Six posts hold the top plate of a small drone above its deck and form the bay for the electronics.

- The plates' facing sides are 26 mm apart, and both plates are 2 mm thick.
- An M2 x 6 screw enters each end on the post's axis, through a 2.2 mm hole in the plate.
- Four of the six also carry a plastic holder, pushed on along the post, with a bore of 4.45 mm that must grip.
- Worst load: a branch pushes the top plate sideways with 20 N, and one post takes it all.
- The screws are undone for repairs many times in the post's life.
- Each post should be light, and the same part should serve in all six places.
- Number needed: 900 a year.

Repeated unscrewing calls for metal threads, and low mass for aluminium. The post is turned from 6061-T6 bar, tapped at both ends and anodised.

The diameter is 4.5 mm, which is 0.05 mm over the holders' bore, so they press on. The 0.3 mm chamfers lead them in. The length is the 26 mm between the plates.

A 6 mm screw through a 2 mm plate reaches 4 mm into the post. The M2 thread is 7 mm deep, with a pilot to 8.5 mm, so the screw never bottoms, and 9 mm of solid bar remains in the middle.

Two grooves, 2 mm wide and 3.7 mm across, lie 5 mm from the ends. They are the weakest place, because the thread runs beneath them. With both ends held, 20 N bends the groove's outer edge by 20 × (13 - 5) = 160 N mm. On 4.5 mm³ that is 35 MPa, against a yield of about 275. Both ends are alike, so a post cannot be fitted upside down.

CAD program (build123d, mm):

```python
"""Bay post."""

from build123d import *

ON_FLOOR = (Align.CENTER, Align.CENTER, Align.MIN)
BAY_POST = 26
POST_D, POST_CHAMFER, POST_THREAD, POST_PILOT = 4.5, 0.3, 7, 8.5
POST_GROOVE_D, POST_GROOVE_AT, POST_GROOVE_W = 3.7, 5, 2
length = BAY_POST
grooved = True

with BuildPart() as piece:
    Cylinder(POST_D / 2, length, align=ON_FLOOR)
    chamfer(piece.edges().filter_by(GeomType.CIRCLE), POST_CHAMFER)
    for z in (POST_GROOVE_AT, length - POST_GROOVE_AT - POST_GROOVE_W) if grooved else ():
        with BuildSketch(Plane.XY.offset(z)):
            Circle(POST_D)
            Circle(POST_GROOVE_D / 2, mode=Mode.SUBTRACT)
        extrude(amount=POST_GROOVE_W, mode=Mode.SUBTRACT)
    for end in (Plane.XY.reverse(), Plane.XY.offset(length)):
        with Locations(end):
            Hole(1, POST_THREAD)  # M2
            Hole(0.8, POST_PILOT)

result = piece.part
```
